- Stiffens the left foot of a vacuum lifter's head plate, which is joggled backward to its hook eye.
- Datum: top of the leg's cap, at the head plate's front face; x from the lifter's middle, y back, z up.
- Head plate: 10 thick, upright from y = 0 to 10. From z = 27 it bends back (inner radius 12) and climbs at 30° to a second bend, which begins at y = 59 on the underside. At y = 50 its edge is 136 from the middle. A slot 18 wide at x = -126.5 runs through the first bend, from z = 16 on the upright to y = 35 on the underside.
- Cap: x -129 to -179, y -5 to 35. The leg's back face lies under y = 25.
- Eye: x = 0, y = 65.
- Load: 3.4 kN at the eye for this leg, 55 behind the leg's middle, so 185 Nm; twice that at proof.
- Wet slurry; 300 a year.

Without help, the plate's foot would bend too far: its middle is 60 from the eye, and 3.4 kN x 60 = 204 Nm on a section 50 wide and 10 thick is 245 N/mm², and 490 at proof, above S355's yield.

So a 15 mm S355 plate is welded into the corner under the joggle. It is laser cut, and its skew edges are milled to lie against the plate. The foot is 19 mm long and ends over the leg's back face, so the pull runs straight into that wall. With 12.5 mm between the middles of plate and foot, and 60 from the plate to the eye, the foot is pulled with 3.4 kN x 60 / 12.5 = 16.3 kN: 57 N/mm² on 15 x 19 mm.

It is turned 38° toward the eye. The head plate narrows as it climbs, and a gusset running straight back from x = -145 would stand outside its edge. Turned, it stays under the plate almost to the second bend, but for its inner top edge, which stands up to 3 mm into the plate's slot. The fillet on that side is left out there, over 14 mm, and the open seam is closed with sealant under the paint, against the slurry. On the outer side the plate reaches only about 1 mm past the gusset, too little for a fillet. The gusset as drawn lacks a bevel there: its outer top edge must get one of 6 mm, which is filled with weld. That makes 54 mm of weld under the slope on this side alone, against 53 mm round the foot.

The free edge rises from the heel to 48 mm at the nose, with a 20 mm radius where it leaves the heel.

The model, in OpenSCAD:

```openscad
// Left gusset. Here x = 0 is the middle of its heel, at x = -145 from the
// lifter's middle; y and z are measured from the brief's datum.

$fn = 96;

eps = 1;

LEG_W = 50;
LEG_D = 30;
HEAD_T = 10;
HEAD_BEND_R = 12;
HEAD_BEND = 60;
HEAD_Y = -10;
HEAD_KNEE = 40;
HEAD_OFFSET = 60;
HEAD_H = 160;
GUSSET_T = 15;
GUSSET_SKEW = 38;
GUSSET_WAIST = 10;
GUSSET_R = 20;
GUSSET_HEEL = LEG_D / 2 - HEAD_Y;  // behind the head plate's front
GUSSET_NOSE = [32, 48];  // from the heel along the gusset and up

HEAD_ELBOW = HEAD_KNEE + HEAD_OFFSET / tan(HEAD_BEND);

// The head plate's back face and all the space ahead of it, as (y, z).
module head_section() {
    drop = HEAD_T * tan(HEAD_BEND / 2);
    offset(r = -HEAD_BEND_R) offset(delta = HEAD_BEND_R)
        polygon([
            [HEAD_T, -eps],
            [HEAD_T, HEAD_KNEE - drop],
            [HEAD_T + HEAD_OFFSET, HEAD_ELBOW - drop],
            [HEAD_T + HEAD_OFFSET, HEAD_H],
            [-LEG_D, HEAD_H],
            [-LEG_D, -eps]
        ]);
}

// Its front and top edges have stock for their bevels.
module gusset_blank() {
    front = -GUSSET_HEEL / cos(GUSSET_SKEW);
    offset(r = -GUSSET_R) offset(delta = GUSSET_R)
        polygon([
            [front, 0],
            [0, 0],
            [0, GUSSET_WAIST],
            GUSSET_NOSE,
            [GUSSET_NOSE[0], HEAD_ELBOW],
            [front, HEAD_ELBOW]
        ]);
}

// Stands on a leg's cap and props the joggle along its tapered edge up to the
// second bend. At the rated load, its welds see about 90 N/mm2.
module head_gusset(side) {
    difference() {
        translate([0, GUSSET_HEEL, 0])
            rotate([90, 0, 90 + side * GUSSET_SKEW])
                linear_extrude(height = GUSSET_T, center = true)
                    gusset_blank();
        rotate([90, 0, 90])
            linear_extrude(height = 2 * LEG_W, center = true)
                head_section();
    }
}

head_gusset(-1);
```
